Starboard wing half of an 810 g drone that hovers on rotors and cruises at 14 m/s. Distances are outboard from the centre plane, aft (y) from the leading edge, and up (z) from the belly.

- Half of about 0.1 m² of wing area; half span at most 500 mm.
- 7 mm spar sleeve at y 35, z 52.2, out to 200 mm.
- Stiffening strip 1 × 4 mm at y 42.5, 110 to 385 mm.
- Plastic root fitting at 38 to 62 mm, held by screws from above at 56 mm, y 15.5 and 95.
- The drone's pod meets the root 23 to 35 mm out. Two tongues 7 mm wide reach from it under those screws, and its hatch laps over the wing out to 32.5 mm, between y 39 and 106.
- Rotor nacelle at 157 mm, on a seat 24.6 mm wide that reaches back to y 42; thrust 5 N.
- Roll control of ±20°, by a servo 20 × 16 × 8 mm, whose case lies at 226 to 242 mm with its output at the outboard end, y 55, and a horn with a foot 7 × 11 mm, glued under the aileron at 245 mm.
- Leads run from a plug at the root, 20 mm wide and 6.5 mm high at y 57, to nacelle and servo.
- A 3 g pull-up lifts 12 N on this half.
- Students crash it; it is replaced whole. 3,000 yearly.

As the piece that breaks most, the wing should be one cheap moulding with everything else laid in. Foam suits that, and carbon takes the bending.

The half reaches 439 mm, with a chord of 139 mm near the root and 105 mm before the upturned tip. The section is about 10% thick with 2.2% camber, deep enough to bury sleeve and strip, and all but the lowest 1 mm of the servo. Trailing edges are 3 mm thick before they round off, since thinner foam does not fill.

The mould opens vertically. Grooves and pockets for sleeve, strip, root fitting, servo and leads all open downward and widen by 2° a side, so the parts are glued in from below and the upper face stays mostly closed. A notch through the leading edge and a pocket behind it take the nacelle's seat.

The aileron, 170 to 325 mm out, is part of the same moulding. Two grooves pinch the foam to a web 0.6 mm thick and 0.5 mm wide, and a 1.2 mm slit frees each end. The grooves flare by 9° a side, so their edges do not meet at 20°.

The model, in build123d:

```python
"""Wing right. It is built as the port wing and mirrored at the end, so outboard is -x."""

import functools
import math
from bisect import bisect
from build123d import *

FIT = 0.1  # room round a piece that is glued in
PLAY = 0.3  # of a piece that slides in a moulded one
DRAFT = 2  # of pockets in moulded foam, degrees
SHELL = 1.2
HATCH_EDGE = [(21.5, -1, 2), (21.5, 39, 3), (32.5, 43, 4), (32, 92, 20), (28.5, 105, 6), (14, 114, 20), (0, 116, 0)]  # x, y, corner radius
HATCH_GAP = 0.5  # a wing slides in under the hatch's edge
EDGE = 3  # the thinnest foam that fills; from there a trailing edge runs out over the same length
WING_ROWS = [
    (20, -11, 51.5, 143.3, 46, 14.5, 3.6), (32, -11, 51.5, 142.1, 46, 14.4, 3.6), (40, -7.7, 51.5, 141.3, 46.1, 13.8, 3.3),
    (50, -2.5, 51.5, 140.3, 46.2, 12.9, EDGE), (66, 0, 51.5, 138.7, 46.2, 12.2, EDGE), (100, 0, 51.5, 135.4, 46.2, 11.9, EDGE),
    (380, 0, 51.5, 107.9, 46.2, 9.2, EDGE), (404, 0, 51.5, 105.5, 46.2, 9, EDGE), (412, 3.6, 52, 104.9, 46.3, 8, EDGE),
    (420, 19.5, 54.7, 104.2, 47.3, 5.6, EDGE), (428, 45.5, 59, 103.6, 51, 2.6, EDGE), (434, 73, 63.2, 103, 58.5, 1.5, EDGE), (437.5, 91, 66.1, 102.8, 65, 1.2, EDGE),
    (439.2, 100.2, 68.2, 102.2, 68.2, 0.2, 0.6)]  # the tip thins to a point
WING_STATIONS = [(20, 32), (32, 38, 44, 51, 58, 66), (66, 404), (404, 408, 412, 415), (415, 420, 425, 429, 432, 435, 436.5, 437.5, 438.4, 439.2)]  # root, fillet, panel, corner, tip
TIP_CANT = [(20, 0), (415, 0), (428, 32), (434, 48), (439, 50)]  # x, angle: the sections stand square to the tip's rise
CAMBER, CAMBER_AT = 0.022, 0.3
ROOT_EDGE = [(-16, 37), (-11, 35), (-1.5, 30), (12, 25.8), (33, 22.6), (53, 22.6), (78, 25.3), (103, 27), (124, 27.3), (148, 23.5)]  # y, x of the crease between wing and pod
WING_SCREW_X, WING_SCREWS = 56, [(15.5, 56.5, 10), (95, 53.3, 6)]  # y, z under the head, length
TONGUE_WIDTH = 7
TONGUE_Z = (46.8, 49.8)
ROOT_PLATE_X, ROOT_PLATE_Z, POST_D = (38, 62), (45.5, 46.7), 4.6
SPAR_Y = 35
SPAR_Z = 52.2
SLEEVE_D, SLEEVE_X = 7, (25, 200)
STRIP_Y, STRIP_THICK, STRIP_X, STRIP_Z = 42.5, 1, (110, 385), (50, 54)
PLUG_X = 27
PLUG_Y = 57
PLUG_WIDTH = 20
PLUG_HEIGHT = 6.5
PLUG_LENGTH = 10
CHANNEL_WIDTH, CHANNEL_TOP = 8, 51.2  # for the leads under the wing
AILERON_LEAD_Y, AILERON_LEAD_WIDTH = 59.5, 2.4  # its channel grips the lead
AILERON_X, AILERON_HINGE = (170, 325), (91, 50.9)  # y, z
SURFACE_GAP = 1.2
WEB_WIDTH, WEB_THICK, HINGE_BEVEL = 0.5, 0.6, 9  # a live hinge: the mould pinches the foam to a web between two grooves
SERVO_Y = (-8, 12)
SERVO_THICK = 8
SERVO_HEIGHT = 16
SERVO_EAR_Z = (-1.7, -0.9)
ARM_Z = 3
AILERON_SERVO = (242, 55, 49.2)
HORN_FOOT = 7
HORN_FOOT_Y = (7, 18)
AILERON_HORN_SEAT = 46.4
NACELLE_X = 157
SADDLE_WIDTH, SADDLE_Y = 24.6, (5, 29.5)  # the seat in the wing begins at the first y
SEAT_Z = (46.5, 55.7)
PLUG_Z = ROOT_PLATE_Z[1] + PLUG_HEIGHT / 2
AILERON_HORN_X = AILERON_SERVO[0] + ARM_Z
CUT = Mode.SUBTRACT


def about(middle, size):
    return middle - size / 2, middle + size / 2


def block(xs, ys, zs, mode=Mode.ADD):
    """A box between the given limits."""
    with Locations((sum(xs) / 2, sum(ys) / 2, sum(zs) / 2)):
        Box(*(abs(b - a) for a, b in (xs, ys, zs)), mode=mode)


def round_bar(start, end, d):
    way = Vector(end) - Vector(start)
    return Solid.make_cylinder(d / 2, way.length, Plane(origin=start, z_dir=way))


def along_x(outline, xs):
    """An outline in y and z, extruded from one x to another."""
    return Solid.extrude(Plane.YZ.offset(xs[0]) * outline.faces()[0], (xs[1] - xs[0], 0, 0))


def along_z(outline, zs):
    return Solid.extrude(Plane.XY.offset(zs[0]) * outline.faces()[0], (0, 0, zs[1] - zs[0]))


def outline(*runs):
    """A face inside straight lines through the points; a list of points among them is a smooth curve."""
    ends = [(r[0], r[-1]) if isinstance(r, list) else (r, r) for r in runs]
    curves = [Edge.make_spline([Vector(p) for p in r]) for r in runs if isinstance(r, list)]
    lines = [Edge.make_line(a[1], b[0]) for a, b in zip(ends, ends[1:] + ends[:1])]
    return Face(Wire(curves + lines))


def rounded_outline(corners):
    """A face with corners (u, v, radius)."""
    face = outline(*[c[:2] for c in corners])
    for u, v, radius in corners:
        if radius:
            face = face.fillet_2d(radius, [face.vertices().sort_by_distance((u, v, 0))[0]])
    return face


def pocket(xs, ys, floor, mouth):
    """A drafted pocket in foam that widens from its floor to its mouth."""
    grow = abs(mouth - floor) * math.tan(math.radians(DRAFT))
    rims = [Wire.make_polygon([(xs[0] - g, ys[0] - g, z), (xs[1] + g, ys[0] - g, z), (xs[1] + g, ys[1] + g, z), (xs[0] - g, ys[1] + g, z)]) for g, z in ((0, floor), (grow, mouth))]
    return Solid.make_loft(rims, ruled=True)


def groove(xs, y, z, d, mouth):
    """A drafted groove with a round floor, for a rod along x that is laid in from its mouth."""
    r, grow = d / 2, abs(z - mouth) * math.tan(math.radians(DRAFT))
    flanks = Wire.make_polygon([(y - r, z), (y - r - grow, mouth), (y + r + grow, mouth), (y + r, z)], close=False)
    return along_x(Face(Wire([*flanks.edges(), Edge.make_three_point_arc((y + r, z), (y, z + math.copysign(r, z - mouth)), (y - r, z))])), xs)


def between(rows, at):
    """The row at any station, on curves that pass through the given rows and never overshoot them."""
    steps = [b[0] - a[0] for a, b in zip(rows, rows[1:])]
    rates = [[(v - u) / h for u, v in zip(a[1:], b[1:])] for a, b, h in zip(rows, rows[1:], steps)]
    inner = [[3 * (g + h) / ((2 * h + g) / p + (h + 2 * g) / q) if p * q > 0 else 0 for p, q in zip(a, b)] for a, b, g, h in zip(rates, rates[1:], steps, steps[1:])]
    slopes = [rates[0], *inner, rates[-1]]
    k = min(max(bisect([r[0] for r in rows], at) - 1, 0), len(steps) - 1)
    t, h = (at - rows[k][0]) / steps[k], steps[k]
    return [(1 + 2 * t) * (1 - t) ** 2 * a + t * (1 - t) ** 2 * h * p + t * t * (3 - 2 * t) * b + t * t * (t - 1) * h * q for a, b, p, q in zip(rows[k][1:], rows[k + 1][1:], slopes[k], slopes[k + 1])]


def edge_run(y0, y1, edge):
    return min(edge, (y1 - y0) / 6)


def foil_height(y, side, y0, z0, y1, z1, thick, edge, camber):
    """Height of an aerofoil's upper (1) or lower (-1) face: a NACA four-digit thickness on a cambered line."""
    u = min(max((y - y0) / (y1 - edge_run(y0, y1, edge) - y0), 0), 1)
    half = 5 * thick * (0.2969 * math.sqrt(u) - 0.126 * u - 0.3516 * u ** 2 + 0.2843 * u ** 3 - 0.1036 * u ** 4) + edge / 2 * math.sqrt(u)
    arch = 1 - ((u - CAMBER_AT) / (CAMBER_AT if u < CAMBER_AT else 1 - CAMBER_AT)) ** 2
    return z0 + (z1 - z0) * u + camber * (y1 - y0) * arch + side * half


def foil(x, *row, camber=0.0, cant=0.0):
    """A section at x. With cant, its thickness leans inboard by that angle."""
    y0, z0, y1, z1, _, edge = row
    run, up = edge_run(y0, y1, edge), Vector(0, 0, 1).rotate(Axis.Y, -cant)
    points = []
    for k in range(-9, 10):
        y, z = y0 + (y1 - run - y0) * (k / 9) ** 2, z0 + (z1 - z0) * (k / 9) ** 2
        points.append(Vector(x, y, z) + up * (foil_height(y, (k > 0) - (k < 0), *row, camber) - z))
    bulge = Vector(0, 4 * run / 3, 0)
    return Wire([Edge.make_spline(points, parameters=list(range(len(points)))), Edge.make_bezier(points[-1], points[-1] + bulge, points[0] + bulge, points[0])])


def wing_height(x, y, side=1):
    return foil_height(y, side, *between(WING_ROWS, x), CAMBER)


def wing_line(x, ys, side, lift=0.0):
    """Points (y, z) on the wing's upper or lower face, closer together at the first y."""
    return [(y, wing_height(x, y, side) + lift) for y in (ys[0] + (ys[1] - ys[0]) * (k / 8) ** 2 for k in range(9))]


@functools.cache
def wing_body():
    with BuildPart() as wing:
        for stations in WING_STATIONS:
            add(Solid.make_loft([foil(x, *between(WING_ROWS, x), camber=CAMBER, cant=between(TIP_CANT, x)[0]) for x in stations]))
    return wing.part.solid()


def hatch_zone(gap=0.0):
    front = HATCH_EDGE[0][1]
    edge = [(x + gap * bool(x), y + gap * (1 if y > PLUG_Y else -1), r) for x, y, r in HATCH_EDGE]
    return along_z(rounded_outline([(0, front - gap, 0), *edge]), (48, 75))


def outboard_of_root(gap=0.0):
    edge = [(x - gap, y) for y, x in ROOT_EDGE]
    return along_z(outline(edge, (450, edge[-1][1]), (450, edge[0][1])), (30, 80))


def surface_slits(xs, hinge):
    """They free both ends of a control surface."""
    return [Solid.make_box(SURFACE_GAP, 60, 30, Plane((x, hinge[0] - WEB_WIDTH / 2, hinge[1] - 15))) for x in (xs[0] - SURFACE_GAP, xs[1])]


def hinge_groove(xs, hinge, side):
    """The groove over (1) or under (-1) the web of a live hinge."""
    (y, z), depth = hinge, 10
    floor, half, flare = z + side * WEB_THICK / 2, WEB_WIDTH / 2, depth * math.tan(math.radians(HINGE_BEVEL))
    section = outline((y - half, floor), (y + half, floor), (y + half + flare, floor + side * depth), (y - half - flare, floor + side * depth))
    return along_x(section, (xs[0] - SURFACE_GAP, xs[1] + SURFACE_GAP))


def horn_seat(x, hinge, floor, mouth):
    return pocket(about(x, HORN_FOOT + 2 * FIT), (hinge[0] + HORN_FOOT_Y[0] - FIT, hinge[0] + HORN_FOOT_Y[1] + FIT), floor, mouth)


def root_plate_ends():
    return WING_SCREWS[0][0] - TONGUE_WIDTH / 2 - SHELL - FIT, WING_SCREWS[1][0] + TONGUE_WIDTH / 2 + SHELL + FIT


@functools.cache
def wing_outside():
    """The port wing in plan: cut to the pod's side, with its notch for the nacelle and the slits at the aileron's ends."""
    with BuildPart() as wing:
        add(wing_body())
        add(outboard_of_root(), mode=Mode.INTERSECT)
        add(surface_slits(AILERON_X, AILERON_HINGE), mode=CUT)
        block(about(NACELLE_X, SADDLE_WIDTH + 2 * FIT), (-5, SADDLE_Y[1] + FIT), (35, 70), CUT)
    return wing.part


def wing_pockets():
    """Moulded from below."""
    (x, y, z), mouth, room = AILERON_SERVO, 40, 2 * FIT
    plate_x, plate_y = (ROOT_PLATE_X[0] - FIT, ROOT_PLATE_X[1] + FIT), root_plate_ends()
    return [
        groove((15, SLEEVE_X[1] + FIT), SPAR_Y, SPAR_Z, SLEEVE_D + FIT, mouth),
        pocket((STRIP_X[0] - FIT, STRIP_X[1] + FIT), about(STRIP_Y, STRIP_THICK + FIT), STRIP_Z[1], mouth),
        pocket(plate_x, (plate_y[0] - FIT, plate_y[1] + FIT), ROOT_PLATE_Z[1], mouth),
        *[pocket(plate_x, about(sy, TONGUE_WIDTH + 2 * SHELL + 2 * room), TONGUE_Z[1] + FIT + SHELL, mouth) for sy, _, _ in WING_SCREWS],
        *[pocket((15, ROOT_PLATE_X[0] + 1), about(sy, TONGUE_WIDTH + 2 * PLAY), TONGUE_Z[1] + PLAY, mouth) for sy, _, _ in WING_SCREWS],
        pocket((15, PLUG_X + PLUG_LENGTH + 17), about(PLUG_Y, PLUG_WIDTH + 2 * SHELL + room), PLUG_Z + PLUG_HEIGHT / 2, mouth),
        pocket((PLUG_X, NACELLE_X), about(PLUG_Y, CHANNEL_WIDTH), CHANNEL_TOP, mouth),
        pocket((NACELLE_X, x - SERVO_HEIGHT + 1), about(AILERON_LEAD_Y, AILERON_LEAD_WIDTH), CHANNEL_TOP, mouth),
        pocket(about(NACELLE_X, CHANNEL_WIDTH), (SPAR_Y, PLUG_Y), CHANNEL_TOP, mouth),
        pocket(about(NACELLE_X - 2, CHANNEL_WIDTH + 3), about(PLUG_Y - 2, CHANNEL_WIDTH + 3), CHANNEL_TOP, mouth),  # where the leads turn
        pocket(about(NACELLE_X, SADDLE_WIDTH + room), (SADDLE_Y[1] - 1, STRIP_Y), SEAT_Z[1] + FIT / 2, mouth),
        pocket((x - SERVO_HEIGHT - FIT, x + ARM_Z + 2.5), (y + SERVO_Y[0] - FIT, y + SERVO_Y[1] + FIT), z + SERVO_THICK / 2, mouth),
        pocket((x + SERVO_EAR_Z[0] - room, x + SERVO_EAR_Z[1] + room), (STRIP_Y, y), z + SERVO_THICK / 2, mouth),
        hinge_groove(AILERON_X, AILERON_HINGE, -1), horn_seat(AILERON_HORN_X, AILERON_HINGE, AILERON_HORN_SEAT, mouth)]


def wing_recesses():
    """Moulded from above: the hinge's groove, the holes for the posts, and a rebate that is level along the span, so that it passes under the hatch's edge."""
    edge_x = max(x for x, _, _ in HATCH_EDGE)
    floor = wing_line(edge_x, (SPAR_Y, HATCH_EDGE[-1][1]), 1, -SHELL - HATCH_GAP)
    rebate = along_x(outline(floor, (floor[-1][0], 70), (floor[0][0], 70)), (15, 40)) & hatch_zone(2 * FIT)
    return [rebate, hinge_groove(AILERON_X, AILERON_HINGE, 1), *[round_bar((WING_SCREW_X, y, TONGUE_Z[1]), (WING_SCREW_X, y, 70), POST_D + FIT) for y, _, _ in WING_SCREWS]]


@functools.cache
def make_wing_left():
    with BuildPart() as wing:
        add(wing_outside())
        for tool in wing_pockets() + wing_recesses():
            add(tool, mode=CUT)
    return wing.part


shape = make_wing_left()

with BuildPart() as other:
    add(shape.mirror(Plane.YZ))

result = other.part
```
